Four vents are punched in a bent steel cover as it passes through a stamping die. The part wanted is the hardened die under those punches, which also carries the covers on the two stations before, and most of the cover on the one after.

Datum: the seat's centre, y along the feed.

- It fits a window 74.01 mm wide (x) and 135.01 mm long (y), corners R1, 25 mm deep, and finishes flush with the top.
- Round punches of 3 mm come down at x = ±19.5 mm, y = 17.25 and 30.25 mm, and enter 1.5 mm.
- Under each punch the plate below has a 5 mm slug hole.
- M5 screws rise 10.5 mm through that plate at x = 0, y = ±55 mm.
- Stock: 0.4 mm mild steel, 300 N/mm² shear strength; 1.13 kN a punch.
- At least 250,000 strokes between regrinds, with oiled strip.
- 12 a year.

One block fills the whole window, so the covers cross no joint between the first of its stations and the vents. It is D2, 74 × 135 × 25 mm, milled and tapped, then hardened to 58 to 62 HRC and ground to the window as measured.

The four holes are 3.08 mm: 0.04 mm a side around the punch, 10% of the sheet. They are wire-cut after hardening, so that their places don't shift in the furnace. Only the top 4 mm is cutting land, enough for repeated regrinding. Below it the holes open to 4 mm, so slugs fall freely into the 5 mm holes underneath.

Two M5 threads, 13 mm deep, come in from below on the centre line, near the block's ends and well away from the cutting holes. The top also has five round recesses, 8 mm wide and 0.5 mm deep, at the entry end.

The part in OpenSCAD (millimetres):

```openscad
// Vent insert.

$fn = 96;

PITCH = 35.5;
FIRST_Y = 37.5;
PIERCE_D = 3;
CUT_PLAY = 0.04;
LAND = 4;
RELIEF = 0.5;

// y of pilot row n; the covers lie between the rows, at n + 0.5.
function row(n) = FIRST_Y + n * PITCH;

function pairs(x, ys) = [for (y = ys, side = [-1, 1]) [side * x, y]];

DIE_T = 25;
SCREW_D = 5;
SCREW_PITCH = 0.8;
CORE = 4.2;
TAP_DEPTH = 13;
VENT_AT = [0, row(14.5)];
VENT_PATTERN = pairs(19.5, [-6.5, 6.5]);
VENT_INSERT = [74, 135];
INSERT_R = 1;
VENT_INSERT_AT = [0, 528.5];
VENT_HOLES = [for (p = VENT_PATTERN) p + VENT_AT - VENT_INSERT_AT];
MARK_D = 8;
MARK_DEPTH = 0.5;
MARKS = [for (p = concat(VENT_PATTERN, [[0, VENT_PATTERN[3][1]]]))
    p + [0, row(12.5)] - VENT_INSERT_AT];
VENT_TAPS = [[0, -55], [0, 55]];
eps = 0.01;

module holes(points, d, z0, z1) {
    for (p = points)
        translate([p[0], p[1], z0])
            cylinder(d = d, h = z1 - z0);
}

// Blind threads from the bottom face; the core hole goes three pitches deeper.
module tapped(points) {
    holes(points, SCREW_D, -eps, TAP_DEPTH);
    holes(points, CORE, -eps, TAP_DEPTH + 3 * SCREW_PITCH);
}

module rect(size, r) {
    offset(r = r)
        square([size[0] - 2 * r, size[1] - 2 * r], center = true);
}

module die_holes(points) {
    holes(points, PIERCE_D + 2 * CUT_PLAY, -eps, DIE_T + eps);
    holes(points, PIERCE_D + 2 * RELIEF, -eps, DIE_T - LAND);
}

difference() {
    linear_extrude(height = DIE_T)
        rect(VENT_INSERT, INSERT_R);
    die_holes(VENT_HOLES);
    holes(MARKS, MARK_D, DIE_T - MARK_DEPTH, DIE_T + eps);
    tapped(VENT_TAPS);
}
```
